This rail runs fore and aft along one side of a simulator's base and carries half of the pedestal under the rider: 2.5 kN downward with jolts. Measured along the rail from the pedestal's middle position, 20 mm wide posts meet its underside at -105, 0 and 310 mm, and sloping struts with 26 mm long footprints at -150 and 350 mm. The pedestal's foot is bolted on top by two M8 bolts 90 mm apart, and must also fit 20 mm further forward or back. Cover sheets rest on the top face, 20 mm above the post tops; cover tabs at -110 and 110 mm and a cross tie at -154 mm are welded to the inner face. Indoor use; 1,200 a year.

With posts below and covers above, the rail must be 20 mm high. I use 20 x 20 x 3 mm square tube, 528 mm long from -164 to 364 mm, so that each strut's footprint lands fully on it with about 1 mm to spare.

Six 8.5 mm through holes at 25, 45 and 65 mm either side of the middle give the foot its three places. The nearest one leaves a 16 mm washer 7 mm clear of the middle post.

In the forward place one bolt stands at 65 mm in the 310 mm span: 1,250 x 65 x 245 / 310 = 64 N·m. At the hole the section modulus is 0.55 cm³, which gives 116 MPa. The clamped foot also twists the rail, which this sum leaves out, so I choose S355 for reserve. The tube is sawn, drilled in a jig, welded and powder coated.

The part in CadQuery (millimetres):

```python
"""Upper rail. X runs forward from its rear end; the pedestal's middle position lies at X = 164."""

import cadquery as cq

SIDES = (1, -1)

HEAVY = (20, 20, 3, 3.5)
M8_HOLE = 8.5
UPPER_X = (-164, 364)
PIVOT_STEP = 20
SHOE_BOLT = 45

width, height, wall, radius = HEAVY
length = UPPER_X[1] - UPPER_X[0]
xs = [s * SHOE_BOLT + k * PIVOT_STEP - UPPER_X[0] for s in SIDES for k in (-1, 0, 1)]

bore = (
    cq.Workplane("YZ")
    .rect(width - 2 * wall, height - 2 * wall)
    .extrude(length)
    .edges("|X")
    .fillet(radius - wall)
)

holes = (
    cq.Workplane("XY")
    .pushPoints([(x, 0) for x in xs])
    .circle(M8_HOLE / 2)
    .extrude(height, both=True)
)

result = (
    cq.Workplane("YZ")
    .rect(width, height)
    .extrude(length)
    .edges("|X")
    .fillet(radius)
    .cut(bore)
    .cut(holes)
)
```
